Rod for a tool that lifts a hot block out of a laboratory heater; 4,000 a year.

One end screws into the block: M6, threaded 12 mm deep, 130 °C, 8 N, with the hole 9 mm off the block's centre. Users tighten it to about 300 N mm. The other end carries a moulded plastic knob that grips the last 11 mm. The knob must begin 50 mm or a little more above the block, and should stay as cool as possible.

Between uses the rod is stowed in an 8.5 mm bore, 45 mm deep, which ends in a 118° cone and about 10 mm of M6 thread. It must stop against the cone, and the knob must then begin 50.3 mm from the rod's shoulder.

Heat creeping up to the knob decides the material. With 100 K along 50 mm, an 8 mm stainless rod carries at most 16 x 50e-6 x 100 / 0.05 = 1.6 W; aluminium would carry ten times that. Grade 303 turns well, and bright bar at 8 mm already fits the bore, so only the ends are machined.

The M6 tip is 9 mm long with a chamfered start. A relief 1.5 mm long and 4.6 mm across lets the shoulder come right down. It is the weakest section: the off-centre load of 8 x 9 = 72 N mm bends it to 7.5 MPa, and 300 N mm of tightening shears it at 16 MPa.

The shoulder's edge has a 0.3 mm chamfer and seats in the cone. From there the rod is 61.3 mm long, 11 of them in the knob. A groove 1.5 mm wide and 0.5 mm deep keeps the knob from pulling off.

The part in CadQuery (millimetres):

```python
"""Lifter rod. The shoulder lies on z = 0, the M6 tip below it; the knob is moulded on the grooved end, which is also knurled against turning; the knurl is not drawn."""

import math
import cadquery as cq

KNOB_H = 15
KNOB_OUT = 16
ROD_D, ROD_GRIP, ROD_THREAD, ROD_GROOVE, ROD_NECK, ROD_EDGE = 8, 11, 9, 1.5, 4.6, 0.3
HOLDER_Y = 4
HOLDER_BORE = 8.5
HOLDER_DEPTH = 45
DRILL_CONE = math.tan(math.radians(90 - 118 / 2))
SEAT_Y = HOLDER_Y + HOLDER_DEPTH + ((HOLDER_BORE - ROD_D) / 2 + ROD_EDGE) * DRILL_CONE
ROD_L = SEAT_Y + KNOB_OUT - KNOB_H + ROD_GRIP

r, low, high = ROD_D / 2, ROD_L - (ROD_GRIP + ROD_GROOVE) / 2, ROD_L - (ROD_GRIP - ROD_GROOVE) / 2
result = (
    cq.Workplane("XZ")
    .polyline([(0, -ROD_THREAD), (2.3, -ROD_THREAD), (3, 0.7 - ROD_THREAD), (3, -ROD_GROOVE), (ROD_NECK / 2, -ROD_GROOVE), (ROD_NECK / 2, 0),
               (r - ROD_EDGE, 0), (r, ROD_EDGE), (r, low), (r - 0.5, low), (r - 0.5, high), (r, high), (r, ROD_L), (0, ROD_L)])
    .close()
    .revolve(360, (0, 0, 0), (0, 1, 0))
)
```
